A laboratory robot shows its state by lit bars in a dark steel front. This part carries the green light from a circuit board to the user's eye.

- The front wall is 2 mm steel with a round-ended slot, 38.4 × 5.4 mm.
- Measured from the wall's outer face, the board's lit face is 12.4 mm behind. The LED stands on that face and needs about 4 mm. The board ends 14 mm from this slot's centre, on the side away from the next bar.
- The next bar's slot is 61 mm away, centre to centre.
- The light must fill the slot evenly and be visible from the side.
- It goes in from behind, must not come out forwards, and must stand a 20 N fingertip push and wiping with water-damp cloths.
- 150 a year.

The bar has to be a light guide and a plug for the slot at once. I mill it from cast green acrylic, polish the back and blast the nose matt; 150 pieces don't pay for a mould.

The nose is 38 × 5 mm with round ends, which leaves 0.2 mm all round in the slot. It is 2.5 mm long, so it passes the 2 mm wall and stands 0.5 mm proud, where it can be seen from the side. That takes the matt surface: a polished rim would throw the light back inwards.

Behind the wall the bar widens to 42 × 9 mm for 6 mm. This shoulder stops it coming out forwards and gathers more light than the nose alone would. It also gives a glued ring of about 160 mm², so a 20 N push loads the glue with only 20 / 160 = 0.13 MPa. The back ends 8 mm behind the outer face and leaves 4.4 mm for the LED.

One LED doesn't fill the slot evenly, though. Light that enters the flat back spreads at most 42° inside acrylic, so on its 8.5 mm way to the front it gets only 8.5 × tan 42° = 7.7 mm to each side, while the nose reaches 19 mm. About 11 mm at each end would stay dark. So the bar is lit by a row of five, 8 mm apart. The outer two stand 16 mm from the middle, and no point of the nose is more than 4 mm to the side of an LED, well within the 7.7 mm. I'm asking the board's designer for these five, with the board's plug kept clear of them, and for a board that reaches 18 mm from this slot's centre instead of 14 mm, so 4 mm longer at that end. The bar's 42 mm back covers the whole row.

CAD program (FreeCAD, mm):

```python
"""Green light bar."""

import FreeCAD as App
import Part
from FreeCAD import Vector


def slot(a, b, length, width):
    """A slot along x, centred on the z axis, from z = a to z = b."""
    r = width / 2
    x = length / 2 - r
    edges = [
        Part.LineSegment(Vector(-x, -r, a), Vector(x, -r, a)).toShape(),
        Part.Arc(Vector(x, -r, a), Vector(x + r, 0, a), Vector(x, r, a)).toShape(),
        Part.LineSegment(Vector(x, r, a), Vector(-x, r, a)).toShape(),
        Part.Arc(Vector(-x, r, a), Vector(-x - r, 0, a), Vector(-x, -r, a)).toShape(),
    ]
    return Part.Face(Part.Wire(edges)).extrude(Vector(0, 0, b - a))


SHEET = 2
LIGHT_BAR = (38, 5)

part = slot(-SHEET, 0.5, *LIGHT_BAR)
part = part.fuse(slot(-8, -SHEET, LIGHT_BAR[0] + 4, LIGHT_BAR[1] + 4))  # light pipe, lit by five LEDs 8 apart

result = part.removeSplitter()
Part.show(result)
```
